A 5 kg battery pack, 150 mm wide, slides into a delivery robot's tray from behind, and one removable piece must keep it there. Measured from the tray's underside and centre line, two upright ears carry M5 threads 90 mm to either side and 18 mm up; the ears span 78 to 100 mm from the centre and are 28 mm high. The pack's rear face lies 2 mm in front of the ears' rear faces, with a 3 mm foam pad, 130 × 24 mm, to be squeezed in between, and the pack's pull handle begins 47.5 mm up and must stay free. A 3 g knock at a lift sill throws 150 N against the piece; it works indoors, is taken off at each battery change, and 300 are made a year.

The piece is a beam across the open end of the tray, with 180 mm between its screws. Taken as a central load, 150 N gives 6.8 N m. A flat 30 mm strip of 2 mm steel would see about 340 MPa and stay bent. With both long edges folded to a channel 10 mm deep, the same sheet sees about 70 MPa, so I fold it.

It is laser-cut from galvanised sheet and bent twice, and needs no tool of its own. The flat back faces the pack: it bears on both ears and squeezes the pad by 1 mm. The folded edges point away from the battery.

A length of 200 mm ends flush with the ears. The 30 mm width backs the pad to within 1 mm of its long edges, and its top stays about 14 mm below the handle. Two 5.5 mm holes are all the fastening, so taking it off costs two screws.

CAD program (CadQuery, mm):

```python
"""Battery stop. The origin lies midway between its screws, 18 mm above the tray's underside; y points up, and z away from the battery, from the ears' rear faces."""

import cadquery as cq

CLEAR = {3: 3.4, 4: 4.5, 5: 5.5, 6: 6.6, 8: 9, 10: 11}  # ISO 273 medium
STRAP_SCREW_X = 90
TRAY_HALF = STRAP_SCREW_X + 10
BATTERY_STOP = (2 * TRAY_HALF, 30, 10)
BATTERY_STOP_T = 2
SIDES = (1, -1)


def channel(size, t):
    """A channel along x, with its back on z = 0."""
    long, wide, deep = size
    inside = (
        cq.Workplane("XY", origin=(0, 0, t))
        .box(long, wide - 2 * t, deep - t, centered=(True, True, False))
        .edges("|X and <Z")
        .fillet(t)
    )
    return (
        cq.Workplane("XY")
        .box(long, wide, deep, centered=(True, True, False))
        .edges("|X and <Z")
        .fillet(2 * t)
        .cut(inside)
    )


BATTERY_STOP_SPOTS = [(s * STRAP_SCREW_X, 0) for s in SIDES]

stop = (
    channel(BATTERY_STOP, BATTERY_STOP_T)
    .faces("<Z")
    .workplane(origin=(0, 0, 0))
    .pushPoints(BATTERY_STOP_SPOTS)
    .hole(CLEAR[5])
)

result = stop
```
